- Houses the springs of a robot arm's balancer and carries their force from one end piece to the other.
- Datum: the outer face of the upper end piece is z = 0.
- Upper end piece: a disc of 221.4 mm from z 0 to 24, with eight M10 threads round its rim at z 12. It must come off for spring changes, in a press, since the springs still push with 9 kN at their longest.
- Lower end piece: a spigot of 221.4 mm with a shoulder at z 653, joined for good.
- Inside: springs of 212 mm outside diameter, and a piston whose guide band runs in a 222 mm bore.
- Pull along the barrel: up to 21 kN, varying with every move.
- 300 a year; occasional spray outside, grease inside.

A plain tube does all of this: it guides the piston, surrounds the springs and carries the pull. I saw it from S355 tube, which also welds well to the lower end piece. The bore is honed to 222 mm for the guide band, and leaves 5 mm round the springs.

The finished wall is 5 mm. At the ring of screw holes the net section is π × 227 × 5 - 8 × 10.5 × 5 = 3,150 mm², so 21 kN gives 7 MPa. Each screw passes 2.6 kN to the hole's edge, or 2,600 / (10 × 5) = 52 MPa.

The tube is 653 mm long and ends flush with the upper end piece's outer face. That puts the eight 10.5 mm holes 12 mm from its edge and leaves 6.75 mm of metal behind each screw, which the pull shears with 2,600 / (2 × 6.75 × 5) = 39 MPa. The open rim is chamfered 0.5 mm outside. Inside, a sharp edge would cut the guide band, which clears the bore by only 0.1 mm, and the fitter's hands. So the bore's mouth has a 1 mm chamfer, and the eight holes are deburred inside.

A rim 6 mm longer would leave more metal behind the screws, but it would make a cup that holds spray over the upper end piece. Even from a flush end, spray would run through the 0.3 mm gap round that piece onto the springs, so the gap is closed with a bead of sealant each time the piece is screwed in. The chamfer in the bore's mouth makes a groove for the bead, 1.3 mm wide and 1 mm deep. The eight screws enter the gap below that bead, and their flat-seated heads, 17.5 mm across, stand 8.75² / (2 × 116) = 0.3 mm off the round tube at the sides, so each head gets a bead round it too.

The model, in OpenSCAD:

```openscad
// Balancer barrel. The upper end piece's outer face, the brief's z = 0, is at z = 85 here.

$fn = 96;

LEAD_IN = 1;
EDGE_BREAK = 0.5;

EYE_STEM = 85;
BARREL_D = 232;
BARREL_WALL = 5;
BARREL_END = 748;
HEAD_THICKNESS = 24;
BARREL_BORE = BARREL_D - 2 * BARREL_WALL;
HEAD_SCREW_ANGLES = [for (k = [0:7]) 22.5 + 45 * k];
HEAD_SCREW_Z = EYE_STEM + HEAD_THICKNESS / 2;
BARREL_HOLE_D = 10.5;
BARREL_HOLE_DEPTH = BARREL_WALL + 2;  // deburred inside, where the guide band passes

eps = 1;

module sleeve(bore, outside, z0, z1) {
    rotate_extrude($fn = 360)
        polygon([
            [bore / 2 + LEAD_IN, z0],  // for the guide band, and then for the sealant
            [outside / 2 - EDGE_BREAK, z0],
            [outside / 2, z0 + EDGE_BREAK],
            [outside / 2, z1],
            [bore / 2, z1],
            [bore / 2, z0 + LEAD_IN]
        ]);
}

module head_screw_holes(radius) {
    for (a = HEAD_SCREW_ANGLES)
        rotate([0, 0, a])
            translate([radius - BARREL_HOLE_DEPTH, 0, HEAD_SCREW_Z])
                rotate([0, 90, 0])
                    cylinder(d = BARREL_HOLE_D, h = BARREL_HOLE_DEPTH + eps);
}

module barrel() {
    difference() {
        sleeve(BARREL_BORE, BARREL_D, EYE_STEM, BARREL_END - 10);  // flush with the upper end piece, so that no spray stands on it
        head_screw_holes(BARREL_D / 2);
    }
}

barrel();
```
